The front corners of a slope mower's frame are cut off at 45 degrees, and this piece closes one of them. It joins a side rail to the cross tube at the nose, both 60 mm square tubes with 2.5 mm walls, lying level with it. Taking the centre of the rail's joint as datum, the centre of the nose tube's joint is 148 mm forward and 148 mm inward, and the direction turns by 45 degrees at each. In the worst case all of a 2,800 N rearward push on the nose arrives at one corner. A 12 mm tow rope may be looped round the piece. It works outdoors, in wet and mud. 400 are needed a year.

The joints ask for the neighbours' outside size, so that the walls meet all round and can be welded without end plates. I use the same 60 x 60 x 2.5 mm square tube, in S355.

The joints lie 148 x √2 = 209 mm apart. Each end is sawn at 22.5 degrees, half of the turn, which gives equal faces on both tubes. The outer side comes to 234 mm and the inner to 184 mm.

The push acts 148 mm to the side of the rail: 2,800 N x 0.148 m = 414 N m. On a section modulus of 10.1 cm³ that is 41 MPa, so a heavier wall would only add mass. Sawing needs no tool of its own. The tube has no holes, and its rounded corners are kind to the rope.

CAD program (FreeCAD, mm):

```python
"""Corner tube. The origin lies midway between the centres of its two joints; x runs along the tube, y to its longer, outer side, z up."""

from math import sqrt
import FreeCAD as App
import Part
from FreeCAD import Vector

RAIL, RAIL_WALL = 60, 2.5
RAIL_FRONT = 612
NOSE_X = 760
MITRE = 22.5


def rounded_bar(length, w, h, r):
    bar = Part.makeBox(length, w, h, Vector(-length / 2, -w / 2, -h / 2))
    return bar.makeFillet(r, [e for e in bar.Edges if e.BoundBox.XLength > length / 2])


def mitre(tube, at, angle):
    """Saws off what lies beyond a plane."""
    waste = Part.makeBox(2 * RAIL, 4 * RAIL, 4 * RAIL, Vector(0, -2 * RAIL, -2 * RAIL))
    waste.rotate(Vector(0, 0, 0), Vector(0, 0, 1), angle)
    waste.translate(at)
    return tube.cut(waste)


def mitred_tube(length):
    stock = length + 2 * RAIL
    bore = RAIL - 2 * RAIL_WALL
    tube = rounded_bar(stock, RAIL, RAIL, 2 * RAIL_WALL).cut(rounded_bar(stock, bore, bore, RAIL_WALL))
    tube = mitre(tube, Vector(length / 2, 0, 0), -MITRE)
    return mitre(tube, Vector(-length / 2, 0, 0), 180 + MITRE)


def make_corner_tube():
    return mitred_tube((NOSE_X - RAIL_FRONT) * sqrt(2))


result = make_corner_tube()
Part.show(result)
```
